Bottom shell of a folding camera drone. It carries the arm hinges and the electronics. Datum: ground z 0, centreline x 0, y aft; mm.
- Upper frame: rests at z 27; 2 mm screws at (±29.2, -8.5), (±30.4, 60), (±30.2, 103).
- Front arm pins: 4 mm, held here, leaning 8° forward through (±33, -30.5, 33); 19 mm knuckles rest at z 27.
- Rear arm pins: 4 mm, upright at (±44, 79); 8 mm disc springs pull knuckles up to z 20.2 with 210 N.
- Rear hinge cams: 8.6 mm across six keys, bonded in this part with their backs at z 25.4; a spring presses each up with 88 N when its arm is on a stop. The arms turn 101° between two stops in this part, and their motor leads pass through it beside the cams.
- Rotor thrust: 8 N up, 135 mm (front) and 124 mm (rear) from the pins.
- Heat plate and boards: (±26, -1), (±26, 52) at z 11.5; (±5, 67.2), (±26.5, 96.7) at z 16; (±11, 103) at z 10.9.
- Panes, 1.3 thick: 18.9 round at y 1 and 55; 39.1 x 9.1 at y 27.
- Landing lamp lenses: 7.2 wide, at x ±20, from y 93 to the tail, flush at z 6.
- Intake grille: 1.2 thick, upright across the front, y -18.5 to -17.3.
- Tail at y 108: data sockets, x ±7, z 7.5 to 14.9; their flap's 1.8 mm peg at x -12, z 13.5; battery contact housing, x ±12, from z 19 up; air outlet.
- 200,000 yearly.

One part has to hold hinges, boards and panes in register, so I mould it in glass-filled nylon: stiff enough for the hinges, and every boss comes from the tool. The general wall is 1.2 mm. Rear thrust puts 8 × 124 = 992 N mm into each rear lug, so the side wall beside it is thickened to about 2.3 mm.

The front pins press into 3.97 mm seats, 3.5 mm long, along their lean. The rear pins run free in 4.2 mm bores, so that the disc springs, sunk in an 11 mm boss, can draw the knuckles up.

Screw bosses are 4 mm across; those for the frame are webbed to the side wall. The panes lie in rebates 1.6 mm deep, which leaves them 0.3 mm below the skin and clear of scratches on flat ground. The leaning pin seats are drilled and reamed after moulding. The rest draws vertically, except for the socket opening, a small round hole and six air slots in the tail, which need one slide.

CAD program (CadQuery, mm):

```python
"""Belly shell."""

import math
import cadquery as cq

WALL = 1.2
DRAFT = 1.0
PLAY = 0.2
SEAM_W, SEAM_DEPTH = 0.5, 0.25  # the fine line down the shell's middle
PILOT_D = 1.6
BOSS_D = 4.0
TAIL_PILOT_D = 1.2
BELLY_Z = 4
TAIL_Z = 6
FLOOR_Z = 27
TAIL_Y = 108
BELLY_PLAN = [(30.1, -26), (33.2, -3), (33.5, 60), (33.2, TAIL_Y)]
BELLY_SIDE = [(-23.3, BELLY_Z), (68, BELLY_Z), (85, TAIL_Z), (115, TAIL_Z), (115, 40), (-31, 40), (-31, 11), (-23.6, 9)]
MOUTH_HALF, MOUTH_Z, MOUTH_R = 27, 11.4, 4
BAY_Y = -18.5
FRAME_SCREWS = [(29.2, -8.5), (30.4, 60), (30.2, 103)]
WINDOW_D = 19.4
WINDOW_YS = (1, 55)
SLOT_SIZE = (39.6, 9.6)
SLOT_Y = 27
WINDOW_DEPTH = 1.6
LANDING_X, LANDING_Y, LANDING_W = 20, 93, 7.4
REAR_LOOM_WAY = [(30, 73.5), (37.6, 73.5), (37.6, 81), (30, 81)]
FRONT = dict(pin=(33, -30.5), sweep=-40.5, lean=8, knuckle=(27, 39.2), head_z=22.3)
REAR = dict(pin=(44, 79), sweep=18, fold=-101, lean=0, knuckle=(8, 20.2), screw_z=32.8)
KNUCKLE_R = 9.5
LOWER_LUG, LOWER_LUG_Z = [(25.4, -36.5), (39.5, -36.5), (43.6, -28), (43.3, -17), (30.5, -17), (29, -25.6), (23, -27.5), (23, -31.5)], (22, 25.4)
REAR_LUG_CORES = [[(34.8, 61.6), (44, 67.6), (34.8, 71)], [(34.4, 82.6), (39, 88.1), (34.4, 88.1)]]
REAR_PIN_BOSS_D = 11
REAR_PIN_BOSS_TOP = 33.3
REAR_LUG, REAR_LUG_TOP = [(33, 58), (54.3, 71.6), (54.3, 84), (47.5, 89.8), (33, 89.8)], 26.4
PIN_D = 4
PIN_SEAT_D = 3.97
PIN_HEAD_D = 7
PIN_HEAD_T = 1.2
CAM_T = 2.9
CAM_LIFT = 1
CAM_RAMP = 24
CAM_SPAN = 131
CAM_D, CAM_CORE_D, CAM_KEYS, CAM_KEY_W = 8.6, 7.2, 6, 2.1  # a straight-sided spline: 13 MPa on its flanks when the arm lets go
SPRING_FITTED = 7.2
SPRING_DEPTH = 9.4
DISC_STACK, DISC_WASHER = (4.2, 8, 2.25), (4.3, 8, 0.5)
DISC_SEAT_Z = REAR["screw_z"] - DISC_STACK[2] - DISC_WASHER[2]
STOP_ANGLE = 97
STOP_HALF = 30
STOP_RIB = 14
GROOVE_DEPTH = 4.6
GROOVE_R, CHAMBER_R = 5.55, 8.5
BOARD_Z = 16
MAIN_SCREWS = [(26, -1), (26, 52)]
MOTOR_PLAN, MOTOR_SCREWS = [(31, 64), (31, 99.8), (25, 101.2)], [(5, 67.2), (26.5, 96.7)]
TAIL_SCREWS = [(11, 103)]
TAIL_BOARD_Z = 10.9
HEAT_Z = 11.5
FLAP_ANCHOR = (12, 13.5)
FLAP_ANCHOR_D = 1.8
PORT_OPENING = (-7, 7, 7.45, 14.9)  # round a USB-C socket and a microSD card
CHIN_HALF = 12
CHIN_Z = 19
XY, YZ = cq.Plane.named("XY"), cq.Plane.named("YZ")
AFT = cq.Plane((0, 0, 0), (-1, 0, 0), (0, 1, 0))


def polar(r, angle):
    return r * math.cos(math.radians(angle)), r * math.sin(math.radians(angle))


def slope(height, angle=DRAFT):
    return abs(height) * math.tan(math.radians(angle))


def both(half):
    """The points of the right side and their mirror images, in order round the outline."""
    return [*half, *[(-x, y) for x, y in reversed(half) if x]]


def box_plan(x0, x1, y0, y1):
    return [(x0, y0), (x1, y0), (x1, y1), (x0, y1)]


def raised(on, z, at=(0, 0)):
    """The plane parallel to another, at height z above the place at."""
    return cq.Plane(on.toWorldCoords((at[0], at[1], z)), on.xDir, on.zDir)


def outline(on, points, blend=0.0, inset=0.0):
    """A polygon, moved in by inset, whose corners are rounded over the length blend."""
    corners = [cq.Vector(x, y, 0) for x, y in points]
    if sum(a.cross(b).z for a, b in zip(corners, corners[1:] + corners[:1])) < 0:
        corners.reverse()
    turns = []
    for before, corner, after in zip(corners[-1:] + corners, corners, corners[1:] + corners[:1]):
        into, out = (corner - before).normalized(), (after - corner).normalized()
        half = math.atan2(into.cross(out).z, into.dot(out)) / 2
        inward = cq.Vector(0, 0, 1).cross(into + out).normalized()
        corner = corner + inward * (inset / math.cos(half))
        run = max(blend - inset * math.tan(half), blend / 4) if blend else 0
        turns.append((corner - into * run, corner + inward * (run * math.tan(half / 2)), corner + out * run))
    edges = []
    for turn, following in zip(turns, turns[1:] + turns[:1]):
        if blend:
            edges.append(cq.Edge.makeThreePointArc(*turn))
        edges.append(cq.Edge.makeLine(turn[2], following[0]))
    return cq.Wire.assembleEdges(edges).moved(cq.Location(on))


def prism(points, z0, z1, blend=0.0, draft=DRAFT, inset=0.0, on=XY):
    """An outline at z0, drawn to z1 and narrowing by the draft."""
    foot = outline(raised(on, z0), points, blend, inset)
    if not draft:
        return cq.Workplane(obj=cq.Solid.extrudeLinear(foot, [], on.zDir * (z1 - z0)))
    top = outline(raised(on, z1), points, blend, inset + slope(z1 - z0, draft))
    return cq.Workplane(obj=cq.Solid.makeLoft([foot, top], True))


def post(d, z0, z1, at=(0, 0), draft=0.0, on=XY):
    """A round boss or hole of diameter d at z0, narrowing toward z1 by the draft; at is one place or a list of them."""
    height = abs(z1 - z0)
    axis = on.zDir * math.copysign(1, z1 - z0)
    solids = []
    for x, y in at if isinstance(at, list) else [at]:
        foot = on.toWorldCoords((x, y, z0))
        if draft:
            solids.append(cq.Solid.makeCone(d / 2, d / 2 - slope(height, draft), height, foot, axis))
        else:
            solids.append(cq.Solid.makeCylinder(d / 2, height, foot, axis))
    return cq.Workplane().newObject(solids)


def oblong(size, z0, z1, at=(0, 0), draft=DRAFT, inset=0.0, turn=0, on=XY):
    """A round-ended pad or slot at z0, narrowing toward z1."""
    top = inset + slope(z1 - z0, draft)
    return (
        cq.Workplane(raised(on, z0, at))
        .slot2D(size[0] - 2 * inset, size[1] - 2 * inset, turn)
        .workplane(offset=z1 - z0)
        .slot2D(size[0] - 2 * top, size[1] - 2 * top, turn)
        .loft(ruled=True)
    )


def wedge(r0, r1, a0, a1):
    """The plan of a radial rib between two angles."""
    return [polar(r0, a0), polar(r1, a0), polar(r1, a1), polar(r0, a1)]


def hinge_plane(arm):
    """z runs up the pin, x toward the open arm."""
    middle = sum(arm["knuckle"]) / 2
    return cq.Plane(
        cq.Location((*arm["pin"], middle))
        * cq.Location((0, 0, 0), (1, 0, 0), arm["lean"])
        * cq.Location((0, 0, 0), (0, 0, 1), arm["sweep"])
        * cq.Location((0, 0, -middle))
    )


def cam_rise(arm):
    """How far the cams stand up each other's ramps with the arm on either stop."""
    return CAM_LIFT * (CAM_SPAN - abs(arm["fold"])) / 2 / CAM_RAMP


def cam_back(arm):
    """Height of the back of the fixed cam."""
    seat = arm["knuckle"][1] - SPRING_DEPTH
    return seat + SPRING_FITTED + 2 * CAM_T + CAM_LIFT + cam_rise(arm)


def dog_angle(arm):
    """Where the stop dog and a lobe of the sliding cam lie, from the arm."""
    return -math.copysign(STOP_ANGLE, arm["fold"])


def fixed_cam_angle(arm):
    return dog_angle(arm) + arm["fold"] / 2


def cam_section(on, turn, grow=0.0):
    """The cams' spline; each ramp runs out over one of its keys."""
    core, tip, half = CAM_CORE_D / 2 + grow, CAM_D / 2 + grow, CAM_KEY_W / 2 + grow
    at_core, at_tip = math.degrees(math.asin(half / core)), math.degrees(math.asin(half / tip))
    step = 360 / CAM_KEYS
    section = cq.Workplane(on).moveTo(*polar(core, turn + step / 2 - at_core))
    for i in range(CAM_KEYS):
        key = turn + (i + 0.5) * step
        section = (
            section.lineTo(*polar(tip, key - at_tip))
            .threePointArc(polar(tip, key), polar(tip, key + at_tip))
            .lineTo(*polar(core, key + at_core))
            .threePointArc(polar(core, key + step / 2), polar(core, key + step - at_core))
        )
    return section.close().val()


def hinge_socket(arm):
    """In a lug: the ring groove for the loom with its two stop ribs, and the keyed pocket of the fixed cam"""
    on, z = hinge_plane(arm), arm["knuckle"][1]
    way, back, turn = math.copysign(1, arm["fold"]), cam_back(arm), fixed_cam_angle(arm)
    groove = post(2 * CHAMBER_R, z - 0.1, z + GROOVE_DEPTH, draft=DRAFT, on=on)
    groove = groove.cut(post(2 * GROOVE_R, z - 1, z + GROOVE_DEPTH + 1, draft=-2.5, on=on))
    for face, beyond in ((-way * (STOP_ANGLE + STOP_HALF), -way), (arm["fold"] - way * (STOP_ANGLE - STOP_HALF), way)):
        rib = [
            outline(raised(on, height), wedge(GROOVE_R - 1.2, CHAMBER_R + 0.5, face - beyond * ahead, face + beyond * (STOP_RIB + behind)))
            for height, ahead, behind in ((z - PLAY, 0, 0), (z + GROOVE_DEPTH + 0.1, 0.7, DRAFT))
        ]
        groove = groove.cut(cq.Workplane(obj=cq.Solid.makeLoft(rib, True)))
    pocket = cq.Solid.makeLoft([cam_section(raised(on, back), turn, 0.05), cam_section(raised(on, z - 0.1), turn, 0.12)], True)
    return (
        groove
        .union(cq.Workplane(obj=pocket))
        .union(post(CAM_D + 0.35, z - 0.1, back - CAM_T + 0.1, draft=DRAFT, on=on))
    )


def belly_skin(inset=0.0):
    plan = prism(both(BELLY_PLAN), BELLY_Z - 1, FLOOR_Z + bool(inset), 1.6, -DRAFT, inset)
    return plan.intersect(prism(BELLY_SIDE, -50, 50, 1.0, 0, inset, YZ))


def centre_line(y0, y1, z0, z1):
    """The fine line that runs down the middle of a skin."""
    return prism(box_plan(-SEAM_W, SEAM_W / 2, y0, y1), z0, z1, draft=0).cut(belly_skin(SEAM_DEPTH))


floor, ledge = BELLY_Z + WALL, BELLY_Z + WINDOW_DEPTH
hinge, seat, rear_z, windows = hinge_plane(FRONT), FRONT["knuckle"][0], REAR["knuckle"][1], [(0, y) for y in WINDOW_YS]

# the right half
part = (
    belly_skin()
    .intersect(cq.Workplane().box(100, 300, 100, centered=(False, True, True)))
    .cut(centre_line(-32, TAIL_Y + 1, BELLY_Z - 1, MOUTH_Z + 1))
    .union(prism(LOWER_LUG, LOWER_LUG_Z[1], LOWER_LUG_Z[0], 1.6, 2))
    .union(prism(REAR_LUG, rear_z, REAR_LUG_TOP, 1.5, 4))
    .union(prism([(33, 94), (35.6, 94), (35.6, 99.5), (33, 102)], FLOOR_Z, REAR["knuckle"][0], 0.4, 0.6))  # fairing behind the arm's tail
    .cut(belly_skin(WALL))
    .cut(prism(both([(MOUTH_HALF - 0.4, MOUTH_Z), (MOUTH_HALF + 0.6, FLOOR_Z + 8)]), -26.7, -23, MOUTH_R, 0, on=AFT))  # air intake
)

# the wall is doubled where the hinge lugs bend it
doubling = (
    prism(box_plan(MOTOR_PLAN[0][0] + 0.4, 36, FRAME_SCREWS[1][1], FRAME_SCREWS[2][1]), FLOOR_Z, BELLY_Z, draft=-0.6)
    .union(prism([(27.8, -27), (36, -27), (36, BAY_Y - WALL), (28.6, BAY_Y - WALL)], FLOOR_Z, BELLY_Z, draft=-0.6))
    .intersect(belly_skin(WALL / 3))
)
part = part.union(doubling)

# hinge seats
front_seat = (
    prism([(27.5, -35.5), (39, -35.5), (39, -23.5), (30.6, -23.5), (30, -27), (27.5, -28)], LOWER_LUG_Z[1], FLOOR_Z + 2, 1, 3)
    .cut(post(4 * KNUCKLE_R, seat, seat + 5, on=hinge))
)
part = (
    part.cut(post(2 * (KNUCKLE_R + 1), FLOOR_Z + 1, LOWER_LUG_Z[1], FRONT["pin"], 3))
    .union(front_seat)
    .cut(post(PIN_HEAD_D + 0.3, FRONT["head_z"] + PIN_HEAD_T, FRONT["head_z"] - 1, draft=-FRONT["lean"] - DRAFT, on=hinge))
    .cut(post(PIN_SEAT_D, FRONT["head_z"], seat + 1, on=hinge))
    .cut(hinge_socket(REAR))
    .union(post(REAR_PIN_BOSS_D, REAR_LUG_TOP, REAR_PIN_BOSS_TOP, REAR["pin"], DRAFT))
    .cut(post(DISC_STACK[1] + 0.3, DISC_SEAT_Z, REAR_PIN_BOSS_TOP, REAR["pin"], -DRAFT))
    .cut(post(PIN_D + PLAY, rear_z, DISC_SEAT_Z, REAR["pin"]))
)
for pocket in REAR_LUG_CORES:
    part = part.cut(prism(pocket, REAR_LUG_TOP, rear_z + WALL, 1.6, 2))
part = part.cut(prism(REAR_LOOM_WAY, FLOOR_Z + 1, rear_z + 0.9, 0.6, 3))
part = part.cut(oblong((2 * (TAIL_Y - LANDING_Y), LANDING_W), TAIL_Z - 0.5, TAIL_Z + WALL + 0.1, (LANDING_X, TAIL_Y), turn=90))

# guides of the grille, air outlets, and bosses for frame, heat plate and boards
for y in (BAY_Y - WALL - 0.25, BAY_Y + WALL + 0.25):
    part = part.union(prism(box_plan(28.2, 30.6, y, y + WALL), 21, floor - 0.1, draft=-0.6))
for x in (16, 19.5, 23):
    part = part.cut(oblong((13, 2.4), TAIL_Y + 1, TAIL_Y - 1.6, (-x, 18.7), 3, turn=90, on=AFT))
for places, top, foot, pilot_d in (
    (FRAME_SCREWS, FLOOR_Z, 20.5, PILOT_D),
    (MAIN_SCREWS, HEAT_Z, floor, PILOT_D),
    (MOTOR_SCREWS, BOARD_Z, 9.5, PILOT_D),
    (TAIL_SCREWS, TAIL_BOARD_Z, TAIL_Z + 0.9, TAIL_PILOT_D),
):
    for at in places:
        part = part.union(post(BOSS_D, top, (TAIL_Z if at[1] > 85 else BELLY_Z) + WALL / 2, at, -0.6))
        if top == FLOOR_Z:
            web = prism(box_plan(at[0], 36, at[1] - 1.7, at[1] + 1.7), top, BELLY_Z, draft=-0.6)
            part = part.union(web.intersect(belly_skin(WALL / 2)))
    # the cored holes for thread-forming screws
    part = part.cut(post(pilot_d + 0.1, top, foot, places, 0.5))

part = part.mirror("YZ", union=True)

# glazing rebates
part = (
    part.union(post(WINDOW_D + 2 * WALL, floor - 0.1, ledge + WALL, windows, 3))
    .union(oblong(SLOT_SIZE, floor - 0.1, ledge + WALL, (0, SLOT_Y), 3, -WALL))
    .cut(post(WINDOW_D, BELLY_Z, ledge, windows, 3))
    .cut(post(WINDOW_D - 4, ledge, ledge + WALL, windows, 3))
    .cut(oblong(SLOT_SIZE, BELLY_Z, ledge, (0, SLOT_Y), 3))
    .cut(oblong(SLOT_SIZE, ledge, ledge + WALL, (0, SLOT_Y), 3, 1.5))
)

# tail openings for battery contacts, USB-C socket and microSD card
part = (
    part.cut(prism(both([(CHIN_HALF + 0.3, CHIN_Z - 0.3), (CHIN_HALF + 0.8, FLOOR_Z + 3)]), TAIL_Y - 2, TAIL_Y + 1, 1, 0, on=AFT))
    .cut(prism(box_plan(*PORT_OPENING), TAIL_Y + 1, TAIL_Y - 1.4, 1, on=AFT))
    .cut(post(FLAP_ANCHOR_D + 0.1, TAIL_Y + 1, TAIL_Y - 1.4, FLAP_ANCHOR, DRAFT, AFT))
)

result = part
```
